- What it does: carries the flange of a glass vessel on a steel plate and keeps the glass from sliding forward.
- Seat in the plate: 122.6 mm across, 1.7 mm deep, round a throat 102 mm wide that is open to the front.
- Glass: flange 115 mm across, 12 mm thick; below it a 98 mm neck, with a 3 mm fillet between them. The vessel goes in from the front and may be lifted a few millimetres.
- The flange's underside must lie 0.2 mm above the plate's top face, within 0.15 mm.
- Load: 350 N lasting, 810 N if the vessel is under pressure.
- Steam at 121 °C, water, ethanol.
- 300 a year.

Glass must not touch steel, yet its height has to stay put, so I choose a thin, hard rubber: EPDM of 90 Shore A, which bears steam. It is moulded, since a rim and a sloped edge do not come from flat sheet.

Under the flange it is 2 mm thick. Less 0.1 mm of expected squeeze and the 1.7 mm seat, that leaves the 0.2 mm asked for. It bears on about 960 mm², so the lasting load is 350 / 960 = 0.36 MPa.

The shape is a horseshoe whose arms reach past the flange's widest line. A rim 2.5 mm high follows them at 116 mm diameter. Its ends stand 100 mm apart, too close for the 115 mm flange, so the glass leaves only when lifted.

The inner edge reaches 1 mm inside the steel throat, so between the cushion's arms the neck meets rubber first. The plate's own arms run 35 mm further forward in bare steel, and there the glass must be guided in by hand, with 2 to 3 mm to spare on each side. The slope of the cushion's inner edge makes room for the glass fillet.

CAD program (CadQuery, mm):

```python
"""Cushion. z = 0 is the seat's floor, 1.7 mm below the plate's top face; the front is toward -Y."""

import cadquery as cq

CUSHION_ID = 100
CUSHION_OD = 122
CUSHION_T = 2
CUSHION_RIM_D, CUSHION_RIM = 116, 2.5  # its rim reaches round the flange's back and past its widest line, and keeps the glass in its place

inner, outer, top = CUSHION_ID / 2, CUSHION_OD / 2, CUSHION_T + CUSHION_RIM

profile = (
    cq.Sketch()
    .polygon([
        (inner, 0),
        (outer, 0),
        (outer - 0.1, top),
        (CUSHION_RIM_D / 2 + 0.1, top),
        (CUSHION_RIM_D / 2, CUSHION_T),
        (inner + 1.5, CUSHION_T),
        (inner, CUSHION_T / 2),
        (inner, 0),
    ])
    .vertices(">Y")
    .fillet(0.8)
)

opening = cq.Workplane("XY", origin=(0, -CUSHION_OD, 0)).box(
    CUSHION_ID + 0.2, CUSHION_OD, 2 * top, centered=(True, False, False)
)

cushion = (
    cq.Workplane("XZ")
    .placeSketch(profile)
    .revolve(360, (0, 0, 0), (0, 1, 0))
    .cut(opening)
)

result = cushion
```
